When a cryopump warms up, the gas it has frozen must escape through a small spring-loaded valve. Please design that valve's housing. All positions are from the face on which the poppet's flange lands.

- Inlet side: a stainless tube, 15.875 mm outside and 12.9 mm inside, is welded on from outside.
- Poppet: a 24 mm flange, 1.5 mm thick, lifts 3.5 mm. Below it a 17 mm nose reaches 3.7 mm down and carries a 14 × 2.5 mm O-ring, centred 1.25 mm down. The O-ring must seal before the flange lands.
- Lid: M32×1, 44 mm outside. Its shoulder rests 16 mm above the datum, its 6 mm spigot reaches down to 10 mm, and it holds the spring.

The valve opens at about 13 kPa and is otherwise under vacuum on the tube side. Gas passing the poppet should not be throttled after it. We build 300 a year.

Seat and lid thread must share an axis, or the poppet, guided by the lid, meets its seat askew. So the body is turned from 304 bar with both cut in one chucking. 304 also welds to the tube.

The seat is a 45° cone opening from 17.5 to 21.7 mm. The O-ring lands on it and centres the poppet. The 17.5 mm throat clears the nose by 0.25 mm all round and by 0.3 mm below.

Above the seat the bore is 31 mm. Round the 24 mm flange that leaves 300 mm², over twice the 133 mm² of the 13 mm inlet hole.

The tube enters a 16.2 mm socket, 4 mm deep, and stops on a 1 mm shoulder. The thread runs 8 mm deep for a 6 mm spigot, so the lid seats on its shoulder. Outside, the body matches the lid's 44 mm.

The model, in build123d:

```python
"""Relief body. z runs from the tube end (0) to the lid end (25); the face on which the poppet's flange lands is at z = SEAT = 9."""

from build123d import *

LEAD_IN = 0.7
PAD_BORE = 13
ELBOW_SOCKET = 4
ELBOW_HOLE = 16.2
RELIEF_D = 44
RELIEF_L = 25
RELIEF_THREAD = 32
SEAT, SEAT_CONE, THROAT_D = 9, 2.1, 17.5
LID_SPIGOT = 6


def rod(d, z0, z1, mode=Mode.ADD):
    with Locations((0, 0, (z0 + z1) / 2)):
        Cylinder(d / 2, abs(z1 - z0), mode=mode)


def bore(d, z0, z1):
    rod(d, z0, z1, Mode.SUBTRACT)


def countersink(d, mouth, size=LEAD_IN):
    with Locations(mouth * Pos(Z=-size / 2)):
        Cone(d / 2, d / 2 + size, size, mode=Mode.SUBTRACT)


with BuildPart() as body:
    rod(RELIEF_D, 0, RELIEF_L)
    chamfer(body.edges().filter_by(GeomType.CIRCLE), 0.5)
    bore(ELBOW_HOLE, 0, ELBOW_SOCKET)
    bore(PAD_BORE, 0, SEAT)
    bore(THROAT_D, ELBOW_SOCKET + 1, SEAT)
    countersink(THROAT_D, Pos(Z=SEAT), SEAT_CONE)
    bore(RELIEF_THREAD - 1, SEAT, RELIEF_L)
    bore(RELIEF_THREAD, RELIEF_L - LID_SPIGOT - 2, RELIEF_L)

result = body.part
```
